Lower half of the hard box inside a stuffed robot cat; 20,000 a year. Datum: floor, centre plane, middle of head; y runs back, mm.

- Upper half: meets it at z 56, 104 × 208, R22, centred y 170. Six 2.6 × 10 screws from below, x ±41, y 92/162/232, into bosses ending at z 66. At the rear its hood, 68 wide with a mouth 63 wide, runs back to y 282 over the tail arm.
- Four C cells (26.2 × 50): columns x ±13.3, z 19.4, y 107 to 217, with end contacts. Door 58 × 130 from y 101, M3 screw at y 225; at its front edge two tabs, 8 wide at x ±16, hook over the shell's floor.
- Main board: underside z 43, holes x ±25, y 117/173.
- Control board: underside z 17.4, holes x ±24, y 84; switch and buttons face down at y 82, x -8.5/4/12.5.
- Gearbox grommets: z 58, at (-20, 188.5), (13, 188.5), (34, 251), (-39, 259).
- Tail arm: pivots at (0, 262), ±31°, underside z 61.3, leaves rearward.
- Socket for the coat's leads: 15.6 × 7, through the front wall at x 14, standing on z 56.

The 1.17 kg cat falls 0.8 m. Belly tape leaves z 3 upward.

Cells, boards and gearbox all sit in this shell, so one moulding carries their seats. ABS takes knocks, and the outer walls are 2 mm with 1° of draft.

The screws are only 10 mm long, yet the joint lies more than 50 mm above the belly. Hollow towers therefore rise to z 66, and each screw head sits inside on a 2 mm roof. The gearbox posts are hollow too, with 1.5 mm walls, which avoids thick plastic and sink marks on the belly.

The cell bay is a box raised from the floor. Its roof at z 32.7 clears the cells by 0.2 mm, and the main board stands on posts above it. The bay's edges are R1 inside and R3 outside, so the wall keeps its 2 mm round the corner.

A lip 0.9 mm thick and 1.5 mm high locates the upper half. At the rear a short ledge carries a sill at z 60, 1.3 mm under the tail arm. Switch and buttons sit in a recess, so the floor cannot press them.

The part in build123d (millimetres):

```python
"""Lower shell."""

import math
from build123d import *

FUR = 1.5  # polyester pile cloth: backing and laid pile
TAPE_T = 1.5
DRAFT, RIB_DRAFT, SHUT_DRAFT = 1, 0.6, 3  # walls; ribs; edges of windows, where the mould's halves shut on each other
PILOT = 2.1
CLEAR = 2.9
BOSS = 5.5


def post(at, d, tip, root, draft=RIB_DRAFT):
    """A drafted round post or core pin: d across at its tip, wider at its root."""
    grow = abs(root - tip) * math.tan(math.radians(draft))
    return Solid.make_cone(d / 2, d / 2 + grow, abs(root - tip), Plane((*at, tip), z_dir=(0, 0, root - tip)))


def rod(at, d, z0, z1):
    return Solid.make_cylinder(d / 2, z1 - z0, Plane((*at, z0)))


def block(at, wide, long, tip, root, corner=0.0, draft=RIB_DRAFT, crown=0.0):
    """A drafted rib or pocket: wide by long at its tip, larger at its root. crown rounds the edges of its tip."""
    grow = abs(root - tip) * math.tan(math.radians(draft))
    with BuildPart() as part:
        with BuildSketch(Plane.XY.offset(root)):
            with Locations(at):
                if corner:
                    RectangleRounded(wide + 2 * grow, long + 2 * grow, corner + grow)
                else:
                    Rectangle(wide + 2 * grow, long + 2 * grow)
        extrude(amount=tip - root, taper=draft)
        if crown:
            fillet(part.faces().sort_by(Axis.Z)[-1 if tip > root else 0].edges(), crown)
    return part.part


GEAR_Z = 42
GEAR_SPLIT = 19
GEAR_MOUNTS = [(-20, 188.5), (13, 188.5), (34, 251), (-39, 259)]
GROMMET_BORE = 3
GROMMET_T = 1.5
MOUNT_Z, MOUNT_POST = GEAR_Z + GEAR_SPLIT - GROMMET_T, 8  # underside of the gearbox's ears; the posts that carry them
WALL = 2
LIP = 0.9
LIP_HIGH = 1.5
INSIDE_R, OUTSIDE_R = WALL / 2, 1.5 * WALL  # where two walls meet
CORE_W, CORE_FROM, CORE_TO, CORE_R = 104, 66, 274, 22
CORE_Y, CORE_L = (CORE_FROM + CORE_TO) / 2, CORE_TO - CORE_FROM
CORE_Z = FUR + TAPE_T
CORE_SPLIT = 56
KEEL_R = 5
FLOOR = CORE_Z + WALL
TOWERS = [(side * 41, y) for y in (92, 162, 232) for side in (-1, 1)]
TOWER_TOP, TOWER_BORE, TOWER_WALL = 66, 6.2, 1.5
CELL_L = 50
CELL_X = 13.3
CELL_Z = 19.4
PLATE_T = 0.5
PLATE_W = 16
DIMPLE_HIGH = 1.2
TAG_W = 3
CONTACT_FITTED = 8
BAY_W, BAY_FROM, BAY_ROOF, BAY_R = 53.6, 107, 32.7, 1.5
BAY_L = 2 * PLATE_T + DIMPLE_HIGH + 2 * CELL_L + CONTACT_FITTED
BAY_TO, BAY_Y = BAY_FROM + BAY_L, BAY_FROM + BAY_L / 2
DOOR_W, DOOR_FROM, DOOR_TO, DOOR_R, DOOR_GAP = 58, 101, 231, 3, 0.2
DOOR_Y, DOOR_L = (DOOR_FROM + DOOR_TO) / 2, DOOR_TO - DOOR_FROM
DOOR_TABS = (-16, 16)
DOOR_TAB_W = 8
DOOR_SCREW = (0, 225)
DOOR_SEAT = 8
PANEL_Y, PANEL_W, PANEL_L, PANEL_Z, PANEL_T = 82, 35, 14, 7.6, 1.6  # the recess for the switches
POWER_X, BUTTONS_X = -8.5, (4, 12.5)
CONTROL_Y = 84
CONTROL_Z = 17.4
CONTROL_HOLES = [(-24, 0), (24, 0)]
BOARD_Y = 145
BOARD_Z = 43
BOARD_HOLES = [(x, y) for x in (-25, 25) for y in (-28, 28)]
COAT_X = 14
COAT_W = 15.6
COAT_H = 7
COAT_GAP = 0.2
TAIL_WINDOW, TAIL_WINDOW_TOP, SILL_TOP, HOOD_FROM, HOOD_TO = 63, 71.5, 60, CORE_TO - 6, CORE_TO + 8
HOOD_Y, HOOD_L, HOOD_W = (HOOD_FROM + HOOD_TO) / 2, HOOD_TO - HOOD_FROM, TAIL_WINDOW + 2 * WALL + 0.6


def tub(inset, end, radius):
    """The core from its parting to its floor or top, inset from the outside."""
    with BuildPart() as part:
        with BuildSketch(Plane.XY.offset(CORE_SPLIT)):
            with Locations((0, CORE_Y)):
                RectangleRounded(CORE_W - 2 * inset, CORE_L - 2 * inset, CORE_R - inset)
        extrude(amount=abs(end - CORE_SPLIT) - inset, dir=(0, 0, end - CORE_SPLIT), taper=DRAFT)
        fillet(part.faces().sort_by(Axis.Z)[-1 if end > CORE_SPLIT else 0].edges(), radius - inset)
    return part.part


def rim(inset, high):
    return block((0, CORE_Y), CORE_W - 2 * inset, CORE_L - 2 * inset, CORE_SPLIT + high, CORE_SPLIT, CORE_R - inset, DRAFT)


def hood(wide, long, top, shoulder, draft):
    """The hood's outside or its mouth, rounded where the cheeks meet the roof."""
    with BuildPart() as part:
        add(block((0, HOOD_Y), wide, long, top, CORE_SPLIT, draft=draft))
        fillet(part.faces().sort_by(Axis.Z)[-1].edges().filter_by(Axis.Y), shoulder)
    return part.part


def core_notches():
    return [hood(TAIL_WINDOW, HOOD_L + 8, TAIL_WINDOW_TOP, INSIDE_R, SHUT_DRAFT),
            block((COAT_X, CORE_FROM + 2), COAT_W + 2 * COAT_GAP, 8, CORE_SPLIT + COAT_H + COAT_GAP, CORE_SPLIT, draft=SHUT_DRAFT)]


def belly_humps(less=0):
    """What rises from the lower shell's floor: cell bay, switch recess, screw towers and gearbox posts, less so much of their walls."""
    seat_z = MOUNT_Z - GROMMET_T
    humps = [block((0, BAY_Y), BAY_W + 2 * (WALL - less), BAY_L + 2 * (WALL - less), BAY_ROOF + WALL - less, CORE_Z + 0.5, BAY_R + WALL - less, crown=OUTSIDE_R - less),
             block((0, DOOR_Y), DOOR_W + 2 * (WALL + DOOR_GAP - less), DOOR_L + 2 * (WALL + DOOR_GAP - less), FLOOR + WALL - less, CORE_Z + 0.5, DOOR_R + WALL - less),
             post(DOOR_SCREW, 13 - 2 * less, DOOR_SEAT + WALL - less, CORE_Z + 0.5), post(DOOR_SCREW, 8 - 2 * less, DOOR_SEAT + 8 - less, CORE_Z + 0.5),
             block((0, PANEL_Y), PANEL_W + 2 * (WALL - less), PANEL_L + 2 * (WALL - less), PANEL_Z + PANEL_T - less, CORE_Z + 0.5, 4 - less)]
    humps += [post(at, TOWER_BORE + 2 * (TOWER_WALL - less), TOWER_TOP - less, CORE_Z + 0.5) for at in TOWERS]
    return humps + [post(at, MOUNT_POST - 2 * less, seat_z - less, CORE_Z + 0.5) for at in GEAR_MOUNTS]


def bay_room():
    """The room for the cells, with a slot at each end for the contact plates."""
    with BuildPart() as room:
        add(block((0, BAY_Y), BAY_W, BAY_L, BAY_ROOF, CORE_Z, BAY_R, crown=INSIDE_R))
        front, rear = PLATE_W / 2, CELL_X + PLATE_W / 2
        for wall, way, edges in ((BAY_FROM, 1, [(x * CELL_X + side * front, side) for x in (-1, 1) for side in (-1, 1)]), (BAY_TO, -1, [(-rear, -1), (rear, 1)])):
            for x, side in edges:
                add([block((x + side * 1.1, wall + way * 0.6), 1.4, 3.2, CELL_Z + 1, BAY_ROOF + 0.5),
                     block((x + side * 0.15, wall + way * 1.7), 3.3, 1, CELL_Z + 1, BAY_ROOF + 0.5)], mode=Mode.SUBTRACT)
    return room.part


def door_windows():
    return [block((x, DOOR_FROM), DOOR_TAB_W + 1, 7.4, FLOOR, FLOOR + WALL) for x in DOOR_TABS]


seat_z = MOUNT_Z - GROMMET_T
with BuildPart() as shell:
    add(tub(0, CORE_Z, KEEL_R))
    add(block((0, HOOD_Y), HOOD_W + 0.5, HOOD_L + 0.5, CORE_SPLIT - WALL, CORE_SPLIT, 1, DRAFT))
    fillet(shell.edges(Select.NEW).filter_by_position(Axis.Z, CORE_Z, CORE_SPLIT - 0.5), INSIDE_R)  # where the hood's floor meets the rear wall
    add(rim(WALL - LIP, LIP_HIGH))
    add([tub(WALL, CORE_Z, KEEL_R), block((0, CORE_Y), CORE_W - 2 * WALL, CORE_L - 2 * WALL, CORE_SPLIT, CORE_SPLIT + LIP_HIGH, CORE_R - WALL, DRAFT)], mode=Mode.SUBTRACT)
    add(core_notches(), mode=Mode.SUBTRACT)
    add(block((0, HOOD_TO - 0.8), TAIL_WINDOW, 1.6, SILL_TOP, CORE_SPLIT, 0.5, DRAFT))  # the hood's sill
    add(belly_humps())
    add([post(at, GROMMET_BORE - 0.15, seat_z + 7, seat_z) for at in GEAR_MOUNTS])  # pegs for the grommets
    for (x, y), level, root in [*(((x, BOARD_Y + y), BOARD_Z, BAY_ROOF + WALL) for x, y in BOARD_HOLES), *(((x, CONTROL_Y + y), CONTROL_Z, FLOOR) for x, y in CONTROL_HOLES)]:
        add(post((x, y), BOSS - 0.3, level, root - 1.5))
        add(post((x, y), PILOT - 0.1, root, level), mode=Mode.SUBTRACT)
    add(bay_room(), mode=Mode.SUBTRACT)
    add(block((0, DOOR_Y), DOOR_W + 2 * DOOR_GAP, DOOR_L + 2 * DOOR_GAP, FLOOR, CORE_Z, DOOR_R + DOOR_GAP), mode=Mode.SUBTRACT)
    add(door_windows(), mode=Mode.SUBTRACT)
    add([post(DOOR_SCREW, 9.4, DOOR_SEAT, CORE_Z), rod(DOOR_SCREW, 4, DOOR_SEAT, DOOR_SEAT + 6.3)], mode=Mode.SUBTRACT)  # M3 heat-set insert
    add([block((x, y), TAG_W + 0.6, 1.1, BAY_ROOF - INSIDE_R, BAY_ROOF + WALL) for x in (-CELL_X, CELL_X) for y in (BAY_FROM + 0.55, BAY_TO - 0.55)], mode=Mode.SUBTRACT)
    add(block((0, PANEL_Y), PANEL_W, PANEL_L, PANEL_Z, CORE_Z, 2), mode=Mode.SUBTRACT)
    add([block((POWER_X, PANEL_Y), 9, 4, PANEL_Z + PANEL_T, PANEL_Z, 0.5), *(rod((x, PANEL_Y), 4.3, PANEL_Z, PANEL_Z + PANEL_T) for x in BUTTONS_X)], mode=Mode.SUBTRACT)
    add([post(at, TOWER_BORE, TOWER_TOP - WALL, CORE_Z) for at in TOWERS], mode=Mode.SUBTRACT)
    add([rod(at, CLEAR, TOWER_TOP - WALL, TOWER_TOP) for at in TOWERS], mode=Mode.SUBTRACT)
    add([post(at, MOUNT_POST - 2 * TOWER_WALL, seat_z - WALL, CORE_Z) for at in GEAR_MOUNTS], mode=Mode.SUBTRACT)

result = shell.part
```
